The roof frame of a flying tracked robot carries a payload and needs support under its rear cross bar.

- Datum: body middle (x), ground (z), mm.
- The bar is 12 mm wide and 4 thick, underside z 376, with two slots 2.2 mm wide for 36 mm tabs at x ±41.
- Side walls' inner faces: x ±79. One of these walls goes on after this part is in.
- Corner blocks on both faces, bonded to the side walls, take the roof's screws. They are bolted through with M3 at x ±73, z 359.5.
- Two roof panels, 1.5 mm thick, lie between the blocks and the bar. This part's top edge stands in the 1.4 mm gap between them.
- Antenna leads pass below, up to z 347.
- Load: a 3 kg payload at 5 g, about 150 N, at worst all in the middle of the bar.
- Two a year.

Leads pass at z 347 and the roof sits at 376, which leaves 29 mm of depth. The rib uses 26 of it, from z 350 up.

Set on edge, a 1 mm sheet is enough. With 150 N in the middle of the 146 mm between the bolts, the moment is 5.5 N m and the section 113 mm³, so it sees about 49 MPa. That asks for no flange, and the blocks already tie it to the walls. So it is a flat laser-cut strip of 7075-T6.

It is 157.6 mm long, 0.2 short of each wall, so it doesn't hold them apart. The lower corners are rounded by 2 mm.

Two tabs rise 2 mm into the roof bar. They have 0.6 mm of play to each side in their slots, so they only guide the bar on, and end well below its upper face. The bolted blocks locate the rib, and the roof panels' edges, 0.2 mm from each face, steady its top edge.

CAD program (FreeCAD, mm):

```python
"""Roof rib, drawn flat: x from the body's middle, y the height above ground (the brief's z), z the sheet's thickness."""

import FreeCAD as App
import Part
from FreeCAD import Vector

M3_CLEAR = 3.4
WALL = 1
BODY_X = 80
INSIDE_X = BODY_X - WALL
BODY_TOP = 380
ROOF_T, PANEL_T = 4, 1.5
ROOF_Z = BODY_TOP - ROOF_T
PANEL_Z = ROOF_Z - PANEL_T
RIB_FOOT = 350
SLOT_PLAY = 0.2
HEAD_TAB_H = 2
BULKHEAD_TABS = [(-41, 36), (41, 36)]
BLOCK_W = 12
BLOCK_BOLT = 15
BLOCK_X = INSIDE_X - BLOCK_W / 2


def holes(points, d):
    return [Part.makeCylinder(d / 2, WALL + 2, Vector(x, y, -1)) for x, y in points]


def with_tabs(plate, tabs):
    """Adds tabs (x, y, length, height) to a plate's upper edge."""
    boxes = [
        Part.makeBox(length, 2 * height, WALL, Vector(x - length / 2, y - height, 0))
        for x, y, length, height in tabs
    ]
    return plate.multiFuse(boxes).removeSplitter()


HEAD_TABS = [(x, ROOF_Z, length, HEAD_TAB_H) for x, length in BULKHEAD_TABS]
HEAD_BOLTS = [(k * BLOCK_X, PANEL_Z - BLOCK_BOLT) for k in (-1, 1)]

half_width = INSIDE_X - SLOT_PLAY
rib = Part.makeBox(2 * half_width, ROOF_Z - RIB_FOOT, WALL, Vector(-half_width, RIB_FOOT, 0))
foot_corners = [
    e for e in rib.Edges
    if abs(e.CenterOfMass.y - RIB_FOOT) < 0.01 and abs(e.CenterOfMass.z - WALL / 2) < 0.01
]
rib = rib.makeFillet(2, foot_corners)
rib = with_tabs(rib, HEAD_TABS)

result = rib.cut(holes(HEAD_BOLTS, M3_CLEAR))
Part.show(result)
```
